Hold a controller board on a lab bench and take every tug on the cables named below. Five a year.

Datum: the board's centre. It is 72 x 74 x 1.6 mm, with screw holes at x = ±32, y = ±33. Solder tails need 3 mm of room below it. People push on it from above: on twelve plugs in a row at y = 2, from x = -24 to 24, on a switch at x = -16, y = -27, and on a fuse beside x = 15, y = -22. So it must not flex, and its top must stay open from all sides.

Two supply wires, 2.4 mm thick and 6 mm apart, rise from the board at x = 30, y = -22 and leave toward +x; bend them no tighter than 10 mm. A flat clamp plate, 7 x 22 mm with two screws 15 mm apart, will press on them.

Twelve flat cable ends, each of three cores 1.2 mm thick side by side, leave over the +y edge, six on either side of x = 0. A flat bar, 64 x 6 mm with screws at x = -29, 0 and 29, will press on those. All screws are 2.2 mm thread-forming. A snag can pull with 36 N, which must end in the bench.

This is an open box with many small features, so I print it in ABS on its floor, without supports.

The board rests on four screw posts and four thin props beside the places where people push. They leave 4.4 mm above the floor for the solder tails. The rim ends level with the board's top at 7.2 mm, so every socket is free. Three windows save material in the floor.

The supply wires cross a block 20 mm high, which gives them room to turn from upright to level. Its grooves are 2 mm deep, so the 2.4 mm wires stand 0.4 mm proud and the plate grips them. Under them the block opens in a pointed arch, which prints without support. Along the +y edge, a rail has a 1 mm recess on either side of its middle screw, which leaves the 1.2 mm cores 0.2 mm proud.

Four lugs with 4.5 mm holes take screws into the bench: two at y = 0, 86 mm apart, and one at each end of the rail, at x = ±38, y = 49. The first two alone are too far from the rail to take the snag: 36 N straight up would lift the rail by about 4 mm and put about 44 MPa into the tray's thin sides if these bore it alone. That is about where ABS yields, and it bends the board too. The rail's own lugs are 10 mm wide and 3 mm thick, and run on under it as one foot. Even if all 36 N pull at the rail's middle, that makes 36 x 76 / 4 = 684 N mm between its two bench screws. Over a section modulus of 42 mm³ this is about 16 MPa, and the rail lifts by about 1 mm.

The part in CadQuery (millimetres):

```python
"""Controller tray. Keeps the solder side off the table; its rim is level with the board, so that all sockets are free.
The origin is on the tray's underside, below the board's centre."""

import cadquery as cq

LEAD_IN = 0.3                                   # chamfer of the rim
BOARD_L, BOARD_W, BOARD_T, BOARD_R = 72, 74, 1.6, 3
BOARD_HOLES = [(x, y) for x in (-32, 32) for y in (-33, 33)]
INLET_AT = (30, -22)
INLET_PINS = 6
SUPPLY_D = 2.4
CLAMP_X = 46
CLAMP_Z = 20
CLAMP_W = 7
CLAMP_L = 22
CLAMP_SCREWS, CLAMP_GROOVE = 15, 2              # the grooves are 0.4 shallower than the wires
ARCH_W, ARCH_H = 10, 15                         # the block under that clamp is open in a pointed arch, which prints without supports
TRAY_WALL, TRAY_FLOOR, TRAY_PLAY, POST_H, POST_D = 1.2, 1.2, 0.4, 5.6, 6
TRAY_H = POST_H + BOARD_T
POST_PILOT, PILOT_DEPTH = 1.8, 7.2              # for the thread-forming screws of board, clamps and bar
TRAY_PROPS = [(-12, 8), (12, 8), (-16, -22), (15, -22)]  # beside the plugs, the switch and the fuse
WINDOW_L, TRAY_WINDOWS = 56, ((-34, -25), (-19, 5), (11, 34))  # in the floor, between the props
LUG_PITCH, LUG_W, LUG_T, LUG_HOLE = 86, 10, 3, 4.5  # for two screws into the bench
BAR_Y, BAR_W, BAR_L, BAR_GROOVE = 49, 6, 64, 1  # strain relief of the extension leads; the grooves are 0.2 shallower than the cores
BAR_SCREWS, BAR_PITCH, BAR_LAND = (-29, 0, 29), 3.8, 6
BAR_LUG_PITCH = 76                              # for two more bench screws, at the rail's ends, which take a snag on the leads


def rounded_box(length, width, radius, height):
    return (
        cq.Workplane("XY")
        .box(length, width, height, centered=(True, True, False))
        .edges("|Z").fillet(radius)
    )


def lugs(pitch):
    return (
        cq.Workplane("XY")
        .slot2D(pitch + LUG_W, LUG_W).extrude(LUG_T)
        .cut(cq.Workplane("XY").pushPoints([(-pitch / 2, 0), (pitch / 2, 0)]).circle(LUG_HOLE / 2).extrude(LUG_T))
    )


inside = (BOARD_L + 2 * TRAY_PLAY, BOARD_W + 2 * TRAY_PLAY, BOARD_R + TRAY_PLAY)
tray = (
    rounded_box(inside[0] + 2 * TRAY_WALL, inside[1] + 2 * TRAY_WALL, inside[2] + TRAY_WALL, TRAY_H)
    .faces("<Z").edges().chamfer(0.4)
    .cut(rounded_box(*inside, TRAY_H).translate((0, 0, TRAY_FLOOR)))
    .faces(">Z").edges().chamfer(LEAD_IN)
)

floor = cq.Workplane("XY", origin=(0, 0, TRAY_FLOOR))
tray = (
    tray
    .union(floor.pushPoints(BOARD_HOLES).circle(POST_D / 2).extrude(POST_H - TRAY_FLOOR))
    .union(floor.pushPoints(TRAY_PROPS).circle(1.5).extrude(POST_H - TRAY_FLOOR))
    .cut(cq.Workplane("XY").pushPoints(BOARD_HOLES).circle(POST_PILOT / 2).extrude(POST_H))
)
for low, high in TRAY_WINDOWS:
    tray = tray.cut(rounded_box(WINDOW_L, high - low, BOARD_R, POST_H).translate((0, (low + high) / 2, 0)))

tray = tray.union(lugs(LUG_PITCH).cut(cq.Workplane("XY").box(inside[0], inside[1], 2 * TRAY_H)))

# two ribs carry the block under the lead clamp, three the rail under the lead bar
clamp_ribs = (
    cq.Workplane("XY")
    .pushPoints([(inside[0] / 2 + TRAY_WALL / 2, INLET_AT[1] + s * CLAMP_SCREWS / 2) for s in (-1, 1)])
    .rect(CLAMP_X - inside[0] / 2, POST_D / 2, centered=(False, True))
    .extrude(TRAY_H)
)
bar_ribs = (
    cq.Workplane("XY")
    .pushPoints([(x, inside[1] / 2 + TRAY_WALL / 2) for x in BAR_SCREWS])
    .rect(POST_D / 2, BAR_Y - inside[1] / 2, centered=(True, False))
    .extrude(TRAY_H)
)
tray = (
    tray
    .union(clamp_ribs)
    .union(bar_ribs)
    .union(rounded_box(BAR_L, BAR_W, 1, TRAY_H).translate((0, BAR_Y, 0)))
    # the rail's own lugs run on under it as one foot
    .union(lugs(BAR_LUG_PITCH).translate((0, BAR_Y, 0)))
)

bar_top = cq.Workplane("XY", origin=(0, BAR_Y, TRAY_H))
tray = (
    tray
    .cut(bar_top.pushPoints([(x, 0) for x in BAR_SCREWS]).circle(POST_PILOT / 2).extrude(-PILOT_DEPTH))
    .cut(
        bar_top.pushPoints([(s * BAR_LAND / 2 + s * 3 * BAR_PITCH, 0) for s in (-1, 1)])
        .box(6 * BAR_PITCH, BAR_W, 2 * BAR_GROOVE)
    )
)

half = ARCH_W / 2
arch = (
    cq.Workplane("YZ", origin=(CLAMP_X, INLET_AT[1], 0))
    .polyline([(-half, 0), (half, 0), (half, ARCH_H - half), (0, ARCH_H), (-half, ARCH_H - half)])
    .close()
    .extrude(CLAMP_W / 2, both=True)
)
clamp_top = cq.Workplane("XY", origin=(CLAMP_X, INLET_AT[1], CLAMP_Z))
tray = (
    tray
    .union(rounded_box(CLAMP_W, CLAMP_L, 1, CLAMP_Z).translate((CLAMP_X, INLET_AT[1], 0)))
    .cut(arch)
    .cut(
        clamp_top.pushPoints([(0, -INLET_PINS / 2), (0, INLET_PINS / 2)])
        .box(CLAMP_W, SUPPLY_D + 0.2, 2 * CLAMP_GROOVE)
    )
    .cut(
        clamp_top.pushPoints([(0, -CLAMP_SCREWS / 2), (0, CLAMP_SCREWS / 2)])
        .circle(POST_PILOT / 2).extrude(-PILOT_DEPTH)
    )
)

result = tray
```
